Inside a robot's round steel pedestal, 1,186 mm clear across, something must hold the clamp from which up to sixteen leads rise along the robot's turning axis, 110 mm ahead of the pedestal's centre. The clamp is a plate of 104 × 184 mm that sits on top, 400 mm above the floor, with its long side across the pedestal and two 6.6 mm screw holes 160 mm apart along that side, centred on the axis; the leads, up to 14 mm thick, come up through it in four rows of four at 17 mm pitch and must touch no edge. Harness and a fitter's hand together press down with 250 N, the pedestal is closed above afterwards, and 150 are needed a year.

The clamp hangs in the middle of an empty drum, so the simplest support is a flat strip from wall to wall. From the front wall alone it would be shorter, but would hang on a single weld. Laser-cut S355 welds straight to the pedestal and needs no bracket.

The strip is 130 mm wide, to seat the 104 mm clamp, and 10 mm thick. Its ends are cut to the drum's 593 mm inner radius. Because it crosses off centre, one edge is 1,183 mm long and the other 1,133 mm.

An 84 × 96 mm window with 20 mm corners lets the leads through. They fill 65 mm, so the nearest edge is 9.5 mm away. The window leaves 46 mm of width: with welded ends, 250 N × 1,183 / 8 on 767 mm³ gives 48 MPa. Two M6 threads, 80 mm either side of the axis, take the clamp's screws; no nut has to be held underneath.

The part in CadQuery (millimetres):

```python
"""Yoke carrier: the strip under the harness clamp, which is called the yoke here.

Its origin lies on the robot's turning axis (axis 1) at the strip's underside, 390 mm above the floor; X points ahead and Y across the pedestal.
"""

import cadquery as cq

PEDESTAL_X = -110  # its centre lies behind axis 1
DRUM_D = 1206
DRUM_T = 10
YOKE_SCREWS, HARNESS_WAY = [(0, -80), (0, 80)], (84, 96, 20)  # wherever a yoke clamps the harness
YOKE_SCREW_D = 6
YOKE_CARRIER_WIDTH = 130
YOKE_CARRIER_T = 10


def yoke_carrier_outline():
    """With its origin on axis 1; its ends follow the drum's wall."""
    return (
        cq.Sketch()
        .rect(YOKE_CARRIER_WIDTH, DRUM_D)
        .push([(PEDESTAL_X, 0)])
        .circle(DRUM_D / 2 - DRUM_T, mode="i")
        .reset()
    )


# harness window
length, width, radius = HARNESS_WAY
window = cq.Workplane("XY").rect(length, width).extrude(YOKE_CARRIER_T).edges("|Z").fillet(radius)

carrier = (
    cq.Workplane("XY")
    .placeSketch(yoke_carrier_outline())
    .extrude(YOKE_CARRIER_T)
    .cut(window)
    # yoke screws, threaded right through
    .faces(">Z")
    .workplane(origin=(0, 0, YOKE_CARRIER_T))
    .pushPoints(YOKE_SCREWS)
    .hole(YOKE_SCREW_D)
)

result = carrier
```
